Right front door of an indoor switchgear cabinet, 150 a year. It carries about 10 kg of controls and admits cooling air low down, at IP20.

Datum: hinge pin (u) and cabinet underside (z), in mm.

- Hinges: z 100, 570, 1575; 14 wide leaves, welded on at u 2.5.
- Fixed cover above: from z 1710. Frame: 25 behind the door's face.
- Left door: edge at u 545; its lip, 23 behind the face, takes M6 thumb screws at u 527, z 128 and 1528. M6 clinch nuts in this door, in 8.7 holes, keep the screws captive.
- M5 fixings (centre u, z; half-spacings): meter 262, 1565, 126 × 78; lamp plate 268, 1347, 131 × 81; controller 222, 1085, 136 × 120; rails 360, 868, 36 and 253, 715, 149; subpanel 254, 429, 100 × 140.
- Seen from outside: the 280 × 178 lamp plate and the controller's central 110 × 150 keypad.
- Optional 19 lock: 483, 850; without it, a snap-in plug closes the hole. M6 earth stud: 75, 300.

A shallow pan of 2 mm DC01, 539.5 × 1702 mm, is stiff enough for the controls without a frame. The flanges differ in depth. The free edge is 23 mm deep, so it lands on the left door's lip. Top and bottom are 22 mm and stay 3 mm clear of the frame. The hinge side is 14 mm, to match the leaves.

I choose a turret punch, since it cuts the holes and forms the louvres in one clamping; a brake then folds the flanges. Eighteen louvres, in three columns of six near the foot, open downward by 5 mm. IP20 must keep out a 12.5 mm probe. The 19 mm lock hole would let it in, so a door without a lock needs its plug.

The controls hang on pressed-in studs, so they need no screw heads outside: twenty 5 mm holes, and one of 6 mm for earth. A 240 × 144 mm window leaves the lamp plate 20 and 17 mm of lap. The keypad's window is 114 × 154 mm, 2 mm clear all round.

The part in CadQuery (millimetres):

```python
"""Right door."""

import cadquery as cq

SKIN_T = 2
POST_STEP = 25
LOUVRE_L, LOUVRE_W, LOUVRE_H, LOUVRE_PITCH = 95, 19, 7, 26
HINGE_OUT = 5
HINGE_GAP = 2.5
DOOR_U = 542
DOOR_Z0 = 4
DOOR_Z1 = 1706
HINGE_FLANGE = 14
LIP_V, DOOR_FLANGE = POST_STEP - SKIN_T, POST_STEP - 3  # the top and bottom flanges stay clear of the posts
DOOR_LOUVRE_U, DOOR_LOUVRE_Z = (138, 268, 398), 50
DOOR_SCREW_U = 527
DOOR_SCREW_Z = (128, 1528)
CLINCH_D = 8.7
LOCK_HOLE = (483, 850)
METER_AT, METER_STUDS = (262, 1565), [(u, z) for u in (-126, 126) for z in (-78, 78)]
FASCIA_AT, FASCIA_STUDS = (268, 1347), [(u, z) for u in (-131, 131) for z in (-81, 81)]
CONTROLLER_AT, CONTROLLER_STUDS = (222, 1085), [(u, z) for u in (-136, 136) for z in (-120, 120)]
SHORT_RAIL_AT, SHORT_RAIL_L, RELAY_RAIL_AT, RELAY_RAIL_L = (360, 868), 92, (253, 715), 318
SUBPANEL_AT, SUBPANEL_STUDS = (254, 429), [(u, z) for u in (-100, 100) for z in (-140, 140)]
BOND_U = 75
BOND_Z = 300


def both(*values):
    return [side * v for v in values for side in (-1, 1)]


def shifted(points, by):
    return [(a + by[0], b + by[1]) for a, b in points]


def from_hinge(spots):
    return [(-u, z) for u, z in spots]


def rounded(channel, axis):
    """Rounds the two bends of a channel that runs along an axis and opens toward +y."""
    channel = channel.edges("|" + axis).edges(">>Y[1]").fillet(SKIN_T)
    return channel.edges("|" + axis).edges("<Y").fillet(2 * SKIN_T)


def louvres(body, y, centres):
    """Louvres in a sheet whose outer face lies at y and looks toward -y; they open downward."""
    l, w, h = LOUVRE_L / 2, LOUVRE_W / 2, LOUVRE_H
    hood = (
        cq.Workplane("YZ")
        .polyline([(0, -w), (0, w), (-h, -w)])
        .close()
        .extrude(l, both=True)
        .intersect(
            cq.Workplane("XY")
            .polyline([(-l, 0), (l, 0), (l - h, -h), (h - l, -h)])
            .close()
            .extrude(w, both=True)
        )
    )
    for x, z in centres:
        body = body.union(hood.translate((x, y, z)))
    for x, z in centres:
        body = body.cut(hood.translate((x, y + SKIN_T, z)))
    return body


def pan(x0, x1, z0, z1, y, lip, hinge_lip, back):
    """A skin pan with its face at y and four flanges toward +y, relieved at the corners."""
    t, relief = SKIN_T, 2 * SKIN_T
    across = (
        cq.Workplane("XY", origin=(0, 0, z0 + relief))
        .polyline([
            (x0, lip), (x0, y), (x1, y), (x1, hinge_lip),
            (x1 - t, hinge_lip), (x1 - t, y + t), (x0 + t, y + t), (x0 + t, lip),
        ])
        .close()
        .extrude(z1 - z0 - 2 * relief)
    )
    upright = (
        cq.Workplane("YZ", origin=(x0 + relief, 0, 0))
        .polyline([
            (back, z1), (y, z1), (y, z0), (back, z0),
            (back, z0 + t), (y + t, z0 + t), (y + t, z1 - t), (back, z1 - t),
        ])
        .close()
        .extrude(x1 - x0 - 2 * relief)
    )
    return rounded(across, "Z").union(rounded(upright, "X"))


DOOR_LOUVRES = [(u, DOOR_LOUVRE_Z + k * LOUVRE_PITCH) for u in DOOR_LOUVRE_U for k in range(6)]
RAIL_STUDS = [(at[0] + u, at[1]) for at, length in ((SHORT_RAIL_AT, SHORT_RAIL_L), (RELAY_RAIL_AT, RELAY_RAIL_L)) for u in both(length / 2 - 10)]
SHORT_STUDS = shifted(METER_STUDS, METER_AT) + shifted(FASCIA_STUDS, FASCIA_AT) + shifted(CONTROLLER_STUDS, CONTROLLER_AT) + RAIL_STUDS
LONG_STUDS = shifted(SUBPANEL_STUDS, SUBPANEL_AT)

face, lip = HINGE_OUT, HINGE_OUT + LIP_V

door = pan(-DOOR_U, -HINGE_GAP, DOOR_Z0, DOOR_Z1, face, lip, face + HINGE_FLANGE, face + DOOR_FLANGE)
door = louvres(door, face, from_hinge(DOOR_LOUVRES))

windows = (
    cq.Workplane("XZ", origin=(0, face, 0))
    .pushPoints(from_hinge([FASCIA_AT]))
    .rect(240, 144)
    .pushPoints(from_hinge([CONTROLLER_AT]))
    .rect(114, 154)
    .extrude(-SKIN_T)
    .edges("|Y")
    .fillet(4)
)

result = (
    door.copyWorkplane(cq.Workplane("XZ", origin=(0, face, 0)))
    .pushPoints(from_hinge(SHORT_STUDS + LONG_STUDS))
    .circle(5 / 2)
    .cutBlind(-SKIN_T)
    .pushPoints([(-DOOR_SCREW_U, z) for z in DOOR_SCREW_Z])
    .circle(CLINCH_D / 2)
    .cutBlind(-SKIN_T)
    .pushPoints(from_hinge([(BOND_U, BOND_Z)]))
    .circle(6 / 2)
    .cutBlind(-SKIN_T)
    .pushPoints(from_hinge([LOCK_HOLE]))
    .circle(19 / 2)
    .cutBlind(-SKIN_T)
    .cut(windows)
)
```
